The right cheek of a robot's upper arm comes off for assembly. Datum: shoulder axis (0, 0), elbow axis (325, 0).

- The arm's body meets the inner face: M5 threads at (82.5, 0), (113.5, ±36.9), (200, −45.5), (200, 20.5), (220.5, −12); 5 mm dowels at (91.3, 24.1), (214.5, −39.5).
- On each axis a hollow stub enters from outside: pilot 54 mm, flange 70 × 3.5, four M3 on 62 mm at 45°.
- Both joints' barrels end 1.5 mm from the inner face. The cheek must stop them at 154 and 80 N m and a hit of 20 J, through soft collars 10 mm high in grooves 15 mm deep: radius 37.5 to 55, 40° wide, toward the elbow; 37.5 to 50.5, 34° wide, toward the shoulder.
- Motor plugs are reached at (143, ±8), (165, −4), (165, −20).
- Outside, a cover takes M4 at (70, 0), (268, 0). M4 also holds lead clips at (100, ±27), (250, −5), a connector saddle at (187, 19.5), (187, −35.5) and earth lugs at (143, 30), (218, 24).
- A gauge that sets the joints' zeros enters 3 mm holes in the edge at (0, −63) and (382, 0), 3.5 mm from the inner face.

200 a year.

The stops decide the process. Two lugs stand 15.5 mm off a plate that is otherwise flat, and milling them from solid would turn most of a thick slab into chips. The plate is sand cast in A206-T7 with the lugs on it, needs no core, and is machined on both faces to 9.5 mm. The lugs are cast with draft and 2 mm to spare, and their straight sides are milled along with the inner face, since sand would neither release them nor hold them to the collars' size.

Each lug has a foot 5.5 mm high and a 10 mm post for its collar. The shoulder's foot bears once its collar has given 2.7 mm. Spread evenly over that way, 20 J is a mean 7.5 kN, and 154 N m at 46 mm adds 3.3: about 23 MPa in shear on 27 × 17.5 mm. The elbow's foot bears after 2.15 mm, so there the hit is a mean 9.3 kN, and 80 N m at 44 mm adds 1.8: about 39 MPa on 22 × 13 mm. A real hit can be harder, so the lugs are inspected after one.

Until a foot bears, its post carries all that the collar passes on, 5 mm up. A collar pushes back harder the further it is squeezed, so at the end of its way the load is at least twice the mean: 21.6 kN at the shoulder and 22.2 at the elbow. The shoulder's post, 16 × 14.5 mm, then bends at about 175 MPa. With 6 mm pads in its collar the elbow's post would be 14 × 10 mm and bend at about 340. Pads of 4 mm widen it to 18 mm and bring it down to about 206. The more usual A356 yields at about 165 even in temper T6, and would fail at both posts; A206-T7 yields at about 345. Under the same loads the posts are at about 93 and 123 MPa in shear and the feet at 46 and 78. At their roots, 10.5 mm below the load, the feet bend at about 107 and 222 MPa. That alloy also holds all of these. It tears more easily than A356 as it freezes, so the foundry chills the lugs and checks their roots with dye.

The designer of the elbow's collar is asked for the 4 mm pads, in the same outline. The way of 2.15 mm squeezes them by 54%, about as far as the waist's collar goes. Polyurethane doesn't stand that often, so the collar is changed after a hit.

Pockets 5 mm deep round both hubs save weight. They leave out 60° behind each lug, where the plate keeps its full thickness. A window of 56 × 47 mm reaches all four motor plugs. The dowel holes are reamed 0.02 mm over the pins, so the plate goes back to its place.

The model, in CadQuery:

```python
"""Side plate, sand cast in A206-T7. x and y are the brief's; z = 0 is the outer face, and z rises to the inner face and its lugs. J1 is the waist, J2 the shoulder, J3 the elbow."""

import math
import cadquery as cq

SLIP = 0.02
REAM_SPARE = (0.2, 0.6)  # a reamed hole is drilled so much smaller and deeper
LEAD = 0.5  # lead-in chamfer of seats and spigots
STOCK = 2  # machining stock on castings


class Stop:
    """A lug on +x of its joint's axis, with a polyurethane collar on its post. The collar's ends lie `half` degrees to either side, less `back`.
    Its pads give by `give` degrees, and then the lug's foot bears."""

    def __init__(self, inner, outer, half, pad, give, back=0):
        self.inner = inner
        self.outer = outer
        self.half = half
        self.pad = pad
        self.give = give
        self.back = back

    @property
    def foot(self):
        return sector(self.inner, self.outer, self.give - self.half, self.half - self.give, STOP_CORNER, self.back)

    @property
    def post(self):
        return sector(self.inner + BUFFER_WALL, self.outer - BUFFER_WALL, -self.half, self.half, BUFFER_WALL, self.back + self.pad)


def polar(r, angle, x=0, y=0):
    return x + r * math.cos(math.radians(angle)), y + r * math.sin(math.radians(angle))


def rounded(x0, x1, y0, y1, r):
    """The corner circles of a rounded rectangle, for outline()."""
    return [(x1 - r, y0 + r, r), (x1 - r, y1 - r, r), (x0 + r, y1 - r, r), (x0 + r, y0 + r, r)]


def sector(inner, outer, first, last, r, back=0.0):
    """The circles of a sector of a ring with rounded corners, for outline(). Its ends stand `back` from the two angles."""
    corner = lambda at, angle, side: (*polar(at, angle + side * math.degrees(math.asin((r + back) / at))), r)
    return [corner(outer - r, first, 1), (0, 0, outer), corner(outer - r, last, -1), corner(inner + r, last, -1), (0, 0, -inner), corner(inner + r, first, 1)]


UPPER_ARM = 325
ZERO_PIN = 3
CONNECTOR_WIDE = {"P": 7.5, "E": 6}  # power and encoder
ARM_CONNECTORS = ("P4", "P5", "P6", "E6", "E5", "E4")
J2_CENTRES = 120
STOPS = {2: Stop(37.5, 55, 20, 8, 3.3), 3: Stop(37.5, 50.5, 17, 4, 2.8)}  # the elbow's thin pads leave room for a wide post
STOP_FOOT, STOP_CORNER = 5.5, 2
BUFFER_HIGH = 10
BUFFER_WALL = 1.5
CHEEK_IN, CHEEK_OUT, CHEEK_TAPER = 68.5, 78, 1
ARM = [(0, 0, 63), (UPPER_ARM, 0, 57), (254, 163, -120), (86, 166, -120)]
ARM_COVER_SPOTS = [(70, 0), (268, 0)]
J3_BACK = 12  # the J3 motor lies so far back, out of the folded forearm's way
J2_MOTOR = (J2_CENTRES, 0)
HUBS = [(0, 0), (UPPER_ARM, 0)]
BRIDGE_SPOTS = [polar(37.5, a, *J2_MOTOR) for a in (100, 180, 260)] + [(200, -45.5), (220.5, -J3_BACK), (200, 20.5)]
BRIDGE_DOWEL_SPOTS = [polar(37.5, 140, *J2_MOTOR), polar(20.5, -45, 200, -J3_BACK - 13)]
SIDE_THICK = CHEEK_OUT - CHEEK_IN
SIDE_WINDOW = rounded(118, 174, -30, 17, 6)
STUB = dict(flange=70, thick=3.5, pilot=54)
STUB_SPOTS = [polar(62 / 2, a, *hub) for hub in HUBS for a in (45, 135, 225, 315)]
SIDE_POCKET = (41, 5)  # inner radius and depth of the pockets round the hubs
SADDLE_SPAN = sum(CONNECTOR_WIDE[lead[0]] for lead in ARM_CONNECTORS) + 12 + 2.5
SADDLE_SPOT = (187, -8)  # it holds the connectors of the forearm's harness
SIDE_CLIPS = [(100, 27), (100, -27), (250, -5)]
SIDE_EARTHS = [(143, 30), (218, 24)]  # of the main harness and of the forearm's
SIDE_TAPS = [*ARM_COVER_SPOTS, *[polar(SADDLE_SPAN / 2, a, *SADDLE_SPOT) for a in (90, 270)], *SIDE_CLIPS, *SIDE_EARTHS]


def tangents(circles, inset=0.0):
    """For each circle (x, y, r) of a band laid anticlockwise round them, where the band meets and leaves it. A negative r is a hollow."""
    circles = [(x, y, r - inset) for x, y, r in circles]
    spans = []
    for (x0, y0, r0), (x1, y1, r1) in zip(circles, circles[1:] + circles[:1]):
        normal = math.degrees(math.atan2(y1 - y0, x1 - x0) - math.acos(round((r0 - r1) / math.hypot(x1 - x0, y1 - y0), 12)))
        spans.append((polar(r0, normal, x0, y0), polar(r1, normal, x1, y1), normal))
    arcs = []
    for (x, y, r), before, after in zip(circles, spans[-1:] + spans, spans):
        turn = (after[2] - before[2]) % 360 if r > 0 else -((before[2] - after[2]) % 360)
        arcs.append((before[1], polar(r, before[2] + turn / 2, x, y), after[0]))
    return arcs


def outline(circles, inset=0.0, z=0.0):
    """A wire of arcs of the circles and their common tangents."""
    arcs = tangents(circles, inset)
    wire = cq.Workplane("XY", origin=(0, 0, z)).moveTo(*arcs[0][0])
    for (_, middle, end), (following, _, _) in zip(arcs, arcs[1:] + arcs[:1]):
        if math.dist(end, following) > 0.001:
            wire = wire.threePointArc(middle, end).lineTo(*following)
        else:
            wire = wire.threePointArc(middle, following)
    return wire.close()


def tapered(circles, *rows):
    """An outline carried through rows of (place, inset)."""
    return cq.Workplane(obj=cq.Solid.makeLoft([outline(circles, inset, z).val() for z, inset in rows]))


def stop_lug(stop, z=0.0):
    foot = outline(stop.foot, z=z).extrude(STOP_FOOT)
    return foot.union(outline(stop.post, z=z + STOP_FOOT).extrude(BUFFER_HIGH))


def side_skin():
    low, high = -STOCK, SIDE_THICK + STOCK + 1
    skin = tapered(ARM, (low, CHEEK_TAPER * 1.2), (high, -CHEEK_TAPER * 0.2))
    skin = skin.cut(tapered(SIDE_WINDOW, (low, 0), (high, 1)))
    inner, deep = SIDE_POCKET
    for (x, _, radius), toward in zip(ARM, (0, 180)):
        pocket = (
            cq.Workplane("XZ")
            .polyline([(inner, low), (inner + 1, deep), (radius - 7, deep), (radius - 6, low)])
            .close()
            .revolve(300, (0, 0, 0), (0, 1, 0))
            .faces(">Z").edges("%CIRCLE").fillet(2)
            .rotate((0, 0, 0), (0, 0, 1), toward + 30)
            .translate((x, 0, 0))
        )
        skin = skin.cut(pocket)
    return skin


# the casting, faced off on both sides, with its lugs
side = (
    side_skin()
    .intersect(cq.Workplane("XY").box(1000, 1000, SIDE_THICK, centered=(True, True, False)))
    .union(stop_lug(STOPS[2], SIDE_THICK))
    .union(stop_lug(STOPS[3], SIDE_THICK).rotate((0, 0, 0), (0, 0, 1), 180).translate((UPPER_ARM, 0, 0)))
)

# seats of the stubs
side = (
    side
    .pushPoints(HUBS).circle((STUB["flange"] + 1) / 2).cutBlind(STUB["thick"])
    .pushPoints(HUBS).circle(STUB["pilot"] / 2).cutBlind(SIDE_THICK)
)
side = (
    side.edges("%CIRCLE")
    .filter(lambda e: abs(e.radius() - STUB["pilot"] / 2) < 0.001 and e.Center().z < SIDE_THICK / 2)
    .chamfer(LEAD)
)

# screws and dowels of the bridge, then the M3 and M4 taps
side = (
    side
    .pushPoints(BRIDGE_SPOTS).circle(5.5 / 2).cutBlind(SIDE_THICK)
    .pushPoints(BRIDGE_SPOTS).circle(9.5 / 2).cutBlind(5.2)
    .pushPoints(BRIDGE_DOWEL_SPOTS).circle((5 + SLIP) / 2).cutBlind(SIDE_THICK)
    .pushPoints(STUB_SPOTS).circle(3 / 2).cutBlind(SIDE_THICK)
    .pushPoints(SIDE_TAPS).circle(4 / 2).cutBlind(SIDE_THICK)
)

# The two links of a joint each have one; at the joint's zero a two-pin gauge enters both.
drilled = ZERO_PIN - REAM_SPARE[0]
deep = ZERO_PIN + REAM_SPARE[1]
zero_hole = (
    cq.Workplane("XY")
    .polyline([
        (0.6, 0),
        (0.6, ZERO_PIN / 2),
        (-ZERO_PIN, ZERO_PIN / 2),
        (-ZERO_PIN, drilled / 2),
        (-deep, drilled / 2),
        (-deep - 0.3 * drilled, 0),
    ])
    .close()
    .revolve(360, (0, 0, 0), (1, 0, 0))
)
side = (
    side
    .cut(zero_hole.rotate((0, 0, 0), (0, 0, 1), -90).translate((0, -ARM[0][2], 6)))
    .cut(zero_hole.translate((UPPER_ARM + ARM[1][2], 0, 6)))
)

result = side
```
